- A robot's drive wheel is pressed to the floor by a coil spring between a lever and the plate above it. This piece centres one end of the spring; the same piece serves both ends.
- Spring: 33 mm outside, 5 mm wire, closed ends, 62 mm free, 53 mm fitted, 58 N/mm.
- The two mounting faces are 59 mm apart. Each has an M6 thread on the spring's axis. The lever's face is only 25 mm wide.
- The lever swings 4 degrees up, which shortens the spring by 5 mm, and 3 degrees down, which lengthens it by 4 mm.
- Load: 520 N at rest, 830 N at full rise.
- Near the floor, in dust.
- 200 a year.

Two seats share the 59 − 53 = 6 mm that the spring leaves, so each flange is 3 mm thick. It is as wide as the spring, 33 mm. On the lever the coil's middle line, at 14 mm radius, runs 1.5 mm past the edge of the 25 mm face. The flange has to carry it there, which is why I choose steel.

A 22 mm spigot stands inside the 23 mm coil. It rises 7 mm above the flange, more than one wire, and narrows to 18 mm over its last 2 mm so that the coil finds its way on. At full drop the spring is still about 5 mm short of its free length, so it can't leave the spigot.

An M6 cap screw goes through a 6.6 mm bore, and its head sits on the spigot inside the spring. Between the two heads 27 mm remain, and 22 at full rise. The seat is turned from free-cutting bar and zinc plated.

CAD program (build123d, mm):

```python
"""Spring seat."""

from build123d import *

CLEAR = {3: 3.4, 4: 4.5, 5: 5.5, 6: 6.6, 8: 9, 10: 11}
SPRING_D = 33
SEAT_T = 3
SEAT_H = 10
SEAT_SPIGOT = 22


def outline(points, plane=Plane.XY):
    with BuildSketch(plane) as sketch:
        with BuildLine():
            Polyline(*points, close=True)
        make_face()
    return sketch.sketch


def spun(points):
    """Half section for a revolve about z, from (diameter, z)."""
    return outline([(d / 2, z) for d, z in points], Plane.XZ)


def spring_seat_profile():
    return [(CLEAR[6], 0), (SPRING_D, 0), (SPRING_D, SEAT_T), (SEAT_SPIGOT, SEAT_T), (SEAT_SPIGOT, SEAT_H - 2), (SEAT_SPIGOT - 4, SEAT_H), (CLEAR[6], SEAT_H)]


with BuildPart() as part:
    revolve(spun(spring_seat_profile()), Axis.Z)

result = part.part
```
